A folding side leg steadies a lifter cart. This part is its first short length, between the hinge cheeks and the long outer tube. Distances are from the hinge pin's upright axis.

- Two cheeks of 15 mm steel lie above and below, with 50 mm between them. They end 138 mm out.
- The fixed hinge plates have flat flanks 83.4 mm out. The part's inner end must meet them squarely as a stop, with little play.
- The outer tube, 50 x 50 x 4 mm, starts 144 mm out and slopes down at 5.5°. Its far end is welded shut.
- When the cart drives the leg against a kerb, the leg's wheel takes 2.3 kN sideways, 770 mm out.
- Rain and mud.
- Yearly need: 120.

Bending at the joint with the outer tube sets the section: 2.3 kN x 0.626 m = 1.4 kN m. A square tube of 50 x 50 x 4 mm in S355, with its rounded corners, has about 9.5 cm³, which gives about 150 MPa. It also matches the outer tube wall for wall, and its height fills the 50 mm between the cheeks, so they are welded to it without packing.

The inner end is sawn square at 84 mm. That leaves 0.6 mm to the hinge plates' flanks and lets the tube's own end act as the stop.

The outer end, at 144 mm, is sawn at 2.75°, half the slope, so both tubes meet in a true mitre with equal outlines. The cheeks end 6 mm before it, but only 4.8 mm underneath, where the mitre leans back. A 5 mm fillet across their ends would run into the mitre's weld, so the cheeks are welded along their sides only.

Two saw cuts make the part; it has no holes.

Its inner end stays open, so rain and mud get in and run down the outer tube. As drawn, nothing lets them out: they stay at the closed end and rust it from inside. The outer tube's designer is therefore asked for a 10 mm drain hole in its underside, 15 mm short of that end, before the leg is made.

The part in FreeCAD (millimetres):

```python
"""Leg root."""

import math
import FreeCAD as App
import Part
from FreeCAD import Vector

LEG_TUBE = 50
LEG_ROOT = 84
LEG_KNEE = 144
LEG_SLOPE = 5.5


def tan(a):
    return math.tan(math.radians(a))


def rounded_bar(w, h, r, x0, x1):
    """Solid bar along X, centred on the axis, with its long edges rounded."""
    bar = Part.makeBox(x1 - x0, w, h, Vector(x0, -w / 2, -h / 2))
    return bar.makeFillet(r, [e for e in bar.Edges if e.BoundBox.XLength > (x1 - x0) / 2])


def box_tube(w, h, wall, x0, x1, start=0, end=0):
    """Hollow section along X; its ends lean by start and end degrees, forward at the top."""
    outer = rounded_bar(w, h, 2 * wall, x0 - h, x1 + h)
    inner = rounded_bar(w - 2 * wall, h - 2 * wall, wall, x0 - h, x1 + h)
    side = Part.makePolygon([
        Vector(x0 - h * tan(start), -w, -h),
        Vector(x1 - h * tan(end), -w, -h),
        Vector(x1 + h * tan(end), -w, h),
        Vector(x0 + h * tan(start), -w, h),
        Vector(x0 - h * tan(start), -w, -h),
    ])
    return outer.cut(inner).common(Part.Face(side).extrude(Vector(0, 2 * w, 0)))


result = box_tube(LEG_TUBE, LEG_TUBE, 4, LEG_ROOT, LEG_KNEE, 0, LEG_SLOPE / 2)
Part.show(result)
```
